A bent 5 mm tube brings balls back in a ball nut and must stay pressed into its two holes while balls knock through it, 1,500 nuts a year. The nut block offers a flat face with two M3 threads 30 mm apart; the tube crosses midway between them at a right angle, and its back stands 9.0 mm off that face. A steel floor passes 10.5 mm from the face as the nut travels.

Only 1.5 mm separates the tube's back from the passing floor, so what crosses the tube has to be thin. A strap of 0.8 mm stainless sheet leaves 0.7 mm. It is laser cut, 8 mm wide with round ends, and bent into a hat, so it needs no tool of its own.

Inside, the hat is 8.7 mm high against the tube's 9.0 mm. Tightening the screws bends the strap's feet by that 0.3 mm, which presses the tube home and covers the scatter of the bends. Over the 8.25 mm from the edge of a 5.7 mm screw head to the middle of the hat's side wall, a springy foot would see 3 × 200,000 × 0.8 × 0.3 / (2 × 8.25²) = 1,060 MPa. The sheet yields at about 230 MPa, so most of the 0.3 mm stays as a set the first time. The two feet still press with about 50 N together, but a new tube needs a new strap. The hat is 7 mm wide inside, so it clears the 5 mm tube at the sides and pushes only on its back. The feet have 3.4 mm holes for the M3 screws.

The part in build123d (millimetres):

```python
"""Tube clamp. Its feet lie on the nut block's face at z = 0 and the hat points to -z.

BAY_Z and TUBE_Z are the heights of that face and of the tube's middle above one common level.
"""

from build123d import *

CLEAR = {2.5: 2.9, 3: 3.4, 4: 4.5, 5: 5.5, 6: 6.6}
BAY_Z = 19.5
TUBE_D = 5
TUBE_Z = 13
CLAMP_T = 0.8
CLAMP_W = 8
CLAMP_GAP = 7
CLAMP_PITCH = 30
CLAMP_GRIP = 0.3


def mirrored(half):
    return half + [(-x, z) for x, z in reversed(half)]


CLAMP_H = BAY_Z - TUBE_Z + TUBE_D / 2 - CLAMP_GRIP  # the strap presses the legs home

x, t, reach = CLAMP_GAP / 2, CLAMP_T, (CLAMP_PITCH + CLAMP_W) / 2
with BuildPart() as clamp:
    with BuildSketch(Plane.XZ) as hat:
        Polygon(*mirrored([(x + t, -CLAMP_H - t), (x + t, -t), (reach, -t), (reach, 0), (x, 0), (x, -CLAMP_H)]), align=None)
        for row, radius in ((-CLAMP_H - t, 2 * t), (-CLAMP_H, t), (-t, t), (0, 2 * t)):
            fillet([v for v in hat.vertices() if abs(v.Y - row) < 0.01 and min(abs(abs(v.X) - x), abs(abs(v.X) - x - t)) < 0.01], radius)
    extrude(amount=CLAMP_W / 2, both=True)
    with BuildSketch():
        SlotCenterToCenter(CLAMP_PITCH, CLAMP_W)
        with GridLocations(CLAMP_PITCH, 0, 2, 1):
            Circle(CLEAR[3] / 2, mode=Mode.SUBTRACT)
    extrude(amount=-2 * CLAMP_H, mode=Mode.INTERSECT)

result = clamp.part
```
